A robotic mower shows its state by a white light across its brow, seen from ahead and from both sides. This part is the lamp's front.

The datum is the lid's upper edge at the nose.
- The lid's edge curves back by 2 mm at 58 mm from the centre line, 10 at 92, 26 at 117, 51 at 142 and 85 at 165. It rises about 7 mm toward the ends.
- The lid is 2.8 mm thick. A polycarbonate visor begins 18 mm below its upper face and carries this part, which is glued to the visor's upper edge, 2.7 mm wide. Fill the gap between them, at least 300 mm wide, and stand no more than 10 mm ahead of the lid.
- At both ends the mower's floating cover rises across the gap and meets the lid 165 to 170 mm from the centre line. Keep 0.3 mm clear of it.
- A circuit board, 124 × 9 × 1.6 mm, with eight white LEDs spread along it, faces forward. Its front is 17 mm behind the datum and its middle 10.7 mm below. Its lead leaves to the rear.
- The board must be held and kept dry under water jets.
- Twigs and sun are daily fare; a bumper takes the hard knocks.

Quantity: 30,000 a year.

The front must pass light and take knocks from twigs, so it is moulded in translucent polycarbonate. The grade must be UV-stabilised, as plain polycarbonate yellows and turns brittle in the sun.

It follows the lid's curve over a width of about 320 mm. The face leans out to 5 mm ahead of the lid and turns back at the visor, and its ends turn toward the sides. The wall is a little over 3 mm thick, and its lower edge is glued to the visor. A strip 272 mm across and 7 mm high, sunk 0.45 mm into the face, marks the light.

The LEDs are at most about 17 mm apart and sit some 16 mm behind the wall at the middle, so their spots can merge. The board is shorter than the strip and lights only its middle 120 mm or so directly. That stretch curves back a mere 2 mm, so hardly any of it shows from straight abeam. Farther out the strip gets only what leaks through the trough's sides, and from about 105 mm off the centre line it lies behind the LEDs. The board alone would thus miss the view from the sides, so each end has an LED of its own, about 120 mm from the centre line. It faces 45° outward, squarely at the wall, which curves back there and shows from ahead and from abeam. It sits some 8 mm behind the wall: from farther back, the side of its seat would catch the beam. It lights the strip directly from about 114 to 126 mm off the centre line. Between the board and these ends the strip still gets only leaked light and stays dimmer. How bright the ends get is to be tested.

Behind the wall I mould a trough that is open to the rear. The board drops in against a 0.6 mm ledge, and 4.4 mm of depth remains for resin, which holds the board and seals it round its lead. No cover or gasket is needed.

Each end LED is in the middle of a small board, 20 × 7 × 1.6 mm with corners rounded by 2 mm, which drops from the rear against a slanting ledge in its own seat. The seat's walls run fore and aft, so it needs no slide in the mould, and it is potted in the same position as the trough, with about 1.2 cm³ of resin. The circuit board's designer is asked for these two boards, and for pads on the long board that feed them through two short leads.

The model, in build123d:

```python
"""Light bar: x forward from the drive axle, y to the left, z up from the lawn. The brief's datum, the lid's upper edge at the nose, is at (523, 0, 241.3)."""

import functools
import math
from build123d import *

CROWN_Z, CROWN_X, CROWN_ALONG, CROWN_ACROSS = 310, -140, 3200, 1400
LID_T = 2.8
SEAM = 0.3
FOOT_Z = 136
NOSE_STATIONS = [
    (557, 0, 546, 0, 177, 510, 0, 197),
    (555, 48, 544, 46, 177, 509, 42, 197),
    (548, 92, 536, 90, 179, 501, 76, 199),
    (533, 128, 521, 127, 183, 482, 106, 208),
    (515, 156, 503, 154, 187, 459, 134, 225),
]
TAIL_STATIONS = [
    (22, 176, 22, 171, 268, 34, 140, None),
    (-48, 137, -46, 132, 275, -24, 118, None),
    (-85, 100, -81, 97, 280, -57, 86, None),
    (-97, 48, -92, 47, 281, -69, 44, None),
    (-99, 0, -94, 0, 282, -71, 0, None),
]
LEFT_STATIONS = [
    (490, 184, 479, 183, 192, 437, 165, None),
    (448, 217, 438, 213, 201, 402, 174, None),
    (388, 231, 380, 227, 208, 360, 177, None),
    (322, 232, 319, 229, 216, 310, 178, None),
    (272, 232, 272, 229, 231, 266, 177, None),
    (215, 232, 215, 229, 244, 212, 173, None),
    (158, 230, 158, 225, 254, 155, 165, None),
    (93, 207, 93, 202, 261, 97, 154, None),
]
RIGHT_STATIONS = [
    (491, 186, 480, 185, 192, 437, 171, None),
    (449, 222, 440, 218, 201, 407, 198, None),
    (393, 238, 390, 235, 216, 373, 222, None),
    (335, 240, 335, 238, 238, 333, 234, None),
    (275, 240, 275, 238, 246, 275, 231, None),
    (218, 240, 218, 237, 250, 220, 215, None),
    (158, 235, 158, 229, 254, 162, 191, None),
    (93, 208, 93, 203, 261, 99, 163, None),
]
LID_NOSE = [(523, 0), (521, 58), (513, 92), (497, 117), (472, 142)]
LIGHT_BAR_DROP, LIGHT_BAR_PROUD = 18, 5
LIGHT_STRIP = (136, 5.5, 12.5)  # half width; its edges under the lid's face
LIGHT_BOARD, LIGHT_BOARD_X, LIGHT_BOARD_Z, TROUGH_X = (124, 9), 506, 230.6, 500  # the board is potted in a trough behind the bar
END_SEAT, END_SEAT_X, END_FACE = (112, 127, 228.8, 235.8), 471, 603  # seat of each end's LED board, as y, y, z, z; its rear rim; x + y all along the board's slanting face


def slope(degrees):
    return math.tan(math.radians(degrees))


def rect(x0, x1, y0, y1):
    return [(x0, y0), (x1, y0), (x1, y1), (x0, y1)]


def centred(x, y, length, width):
    return rect(x - length / 2, x + length / 2, y - width / 2, y + width / 2)


def outline(points, radii=0, inset=0, z=0):
    """A polygon with round corners, moved inward by inset."""
    corners = [Vector(x, y, z) for x, y in points]
    radii = radii if isinstance(radii, (list, tuple)) else [radii] * len(corners)
    hand = math.copysign(1, sum(a.cross(b).Z for a, b in zip(corners, corners[1:] + corners[:1])))
    arcs = []
    for before, here, after, radius in zip(corners[-1:] + corners, corners, corners[1:] + corners[:1], radii):
        come, go = (here - before).normalized(), (after - here).normalized()
        here += Vector(-come.Y - go.Y, come.X + go.X) * (hand * inset / (1 + come.dot(go)))
        half = math.acos(max(-1, min(1, come.dot(go)))) / 2
        r = radius and max(radius - inset * hand * math.copysign(1, come.cross(go).Z), 0.4)
        arcs.append((here - come * r * math.tan(half), here + (go - come).normalized() * r * (1 / math.cos(half) - 1), here + go * r * math.tan(half), r))
    edges = []
    for (start, middle, end, r), following in zip(arcs, arcs[1:] + arcs[:1]):
        if r:
            edges.append(Edge.make_three_point_arc(start, middle, end))
        edges.append(Edge.make_line(end, following[0]))
    return Wire(edges)


def prism(points, radii, z0, z1, draft=0, inset=0, at=Plane.XY):
    """The outline at z0, leaning in by the draft toward z1."""
    if not draft:
        return at * Solid.extrude(Face(outline(points, radii, inset, z0)), (0, 0, z1 - z0))
    return at * Solid.make_loft([outline(points, radii, inset, z0), outline(points, radii, inset + abs(z1 - z0) * slope(draft), z1)], ruled=True)


def largest(shape):
    return max(shape.solids(), key=lambda solid: solid.volume)


def band(path, spans, section):
    """A strip along a path in plan; section(point) gives its corners as (inset, z), and each span is (from, to, steps)."""
    faces, ends = [], []
    for start, end, steps in spans:
        sections = []
        for k in range(steps + 1):
            point, way = path @ (t := start + (end - start) * k / steps), path % t
            sections.append([Vector(point.X + way.Y * inset, point.Y - way.X * inset, z) for inset, z in section(point)])
        rails = [Edge.make_spline(list(points), parameters=list(range(steps + 1))) for points in zip(*sections)]
        faces += [Face.make_surface_from_curves(a, b) for a, b in zip(rails, rails[1:] + rails[:1])]
        ends += [sections[0], sections[-1]]
    return Solid(Shell(faces + [Face(Wire.make_polygon(ends[k])) for k in (0, -1)]))


FRONT = Plane.YZ  # y, z, and forward


def crown_z(x, y):
    return CROWN_Z - (x - CROWN_X) ** 2 / (2 * CROWN_ALONG) - y**2 / (2 * CROWN_ACROSS)


def flank(points, steps):
    """A curve from the nose to the tail that crosses the centre line squarely at both."""
    side = math.copysign(1, points[1].Y)
    reach = [(points[1] - points[0]).length / steps[1], (points[-1] - points[-2]).length / (steps[-1] - steps[-2])]
    return Edge.make_spline(points, [(0, side * reach[0], 0), (0, -side * reach[1], 0)], parameters=steps, scale=False)


def paces(points):
    return [sum((b - a).length for a, b in zip(points[:k], points[1:])) for k in range(len(points))]


@functools.cache
def hull(inset):
    """The floating cover's outer body, ruled between its hem, foot, shoulder crease and top edge."""
    sides = []
    for side, middle in ((1, LEFT_STATIONS), (-1, RIGHT_STATIONS)):
        rows = NOSE_STATIONS + middle + TAIL_STATIONS
        feet = [Vector(r[0], side * r[1], FOOT_Z) for r in rows]
        creases = [Vector(r[2], side * r[3], r[4]) for r in rows]
        edges = [Vector(r[5], side * r[6], r[7] or crown_z(r[5], r[6]) - LID_T) for r in rows]
        tops = [edge + (edge - crease).normalized() * 5 for crease, edge in zip(creases, edges)]
        steps = paces(creases)
        ways = [[curve.tangent_at(p) * side for p in loop] for loop in (feet, creases, tops) for curve in [flank(loop, steps)]]
        loops = []
        for foot, crease, top, foot_way, crease_way, top_way in zip(feet, creases, tops, *ways):
            out = Vector(foot_way.Y, -foot_way.X).normalized()
            wall, shoulder = crease_way.cross(crease - foot).normalized(), crease_way.cross(top - crease).normalized()
            foot, top = foot - out * inset, top - top_way.cross(top - crease).normalized() * inset
            crease -= (wall + shoulder) * (inset / (1 + wall.dot(shoulder)))
            loops.append((foot + out * 2 - Vector(0, 0, 75 + inset), foot, crease, top, Vector(top.X, top.Y, 330 - inset)))
        sides.append([flank(list(loop), steps) for loop in zip(*loops)])
    faces = [Face.make_surface_from_curves(a, b) for curves in sides for a, b in zip(curves, curves[1:])]
    return Solid(Shell(faces + [Face(Wire([sides[0][k], sides[1][k]])) for k in (0, -1)]))


@functools.cache
def brow_path():
    return Edge.make_spline([Vector(p) for p in [(438, 165), *reversed(LID_NOSE), *((x, -y) for x, y in LID_NOSE[1:]), (438, -165)]])


def brow_band(section):
    """A section, given by the height of the lid's edge, carried round the front of the lid."""
    return band(brow_path(), [(0, 1, 20)], lambda p: section(crown_z(p.X, p.Y)))


def light_board_room(x):
    """The mouth of the light bar's trough, as far forward as x."""
    return prism(centred(0, LIGHT_BOARD_Z, *LIGHT_BOARD), 2, x, TROUGH_X, -1, -0.2 - (LIGHT_BOARD_X - x) * slope(1), FRONT)


top, bottom = LID_T + 0.3, LIGHT_BAR_DROP - 0.05
with BuildPart() as bar:
    add(brow_band(lambda z: [(0.3, z - top - 0.1), (-LIGHT_BAR_PROUD, z - 15), (-3.5, z - bottom), (0.2, z - bottom + 0.1), (-1.2, z - 14.5), (3.8, z - top)]) & prism(rect(-161, 161, 150, 260), 0, 440, 600, 1, at=FRONT))
    add(hull(-SEAM), mode=Mode.SUBTRACT)
    behind = brow_band(lambda z: [(1.8, z - top), (-3.2, z - 15), (-1, z - bottom + 0.5), (30, z - bottom + 0.5), (30, z - top)])
    half, upper, lower = LIGHT_STRIP
    face = lambda drop: 0.3 - (LIGHT_BAR_PROUD + 0.3) * (drop - top - 0.1) / (15 - top - 0.1)
    strip = brow_band(lambda z: [(face(upper) + 0.45, z - upper), (face(lower) + 0.45, z - lower), (face(lower) - 1, z - lower - 0.4), (face(upper) - 1, z - upper + 0.4)])
    add(strip & prism(rect(-half, half, 150, 260), 0, 440, 600, -1, at=FRONT), mode=Mode.SUBTRACT)
    plan = centred(0, LIGHT_BOARD_Z, *LIGHT_BOARD)
    trough = prism(plan, 2, TROUGH_X, 530, -0.5, -1.5, FRONT) - prism(plan, 2, TROUGH_X, 531, 0.5, 0.6, FRONT) - light_board_room(LIGHT_BOARD_X)
    add(trough & behind)
    # The end LEDs face 45 degrees outward, but the walls of their seats run fore and aft, as the mould opens
    near, far, foot, head = END_SEAT
    for side in (1, -1):
        end_plan = rect(side * near, side * far, foot, head)
        end_window = rect(side * (near + 1.1), side * far, foot, head)  # the slanting board's edge needs a wider ledge on the near side
        slant = prism([(END_FACE - 100, side * 100), (END_FACE - 140, side * 140), (440, side * 140), (440, side * 100)], 0, 220, 245)
        end_room = prism(end_plan, 1, 495, END_SEAT_X, -0.5, -0.2, FRONT) & slant
        end_seat = prism(end_plan, 1, END_SEAT_X, 530, -0.5, -1.5, FRONT) - prism(end_window, 1, END_SEAT_X, 531, 0.5, 0.6, FRONT) - end_room
        add(end_seat & behind)

result = largest(bar.part)
```
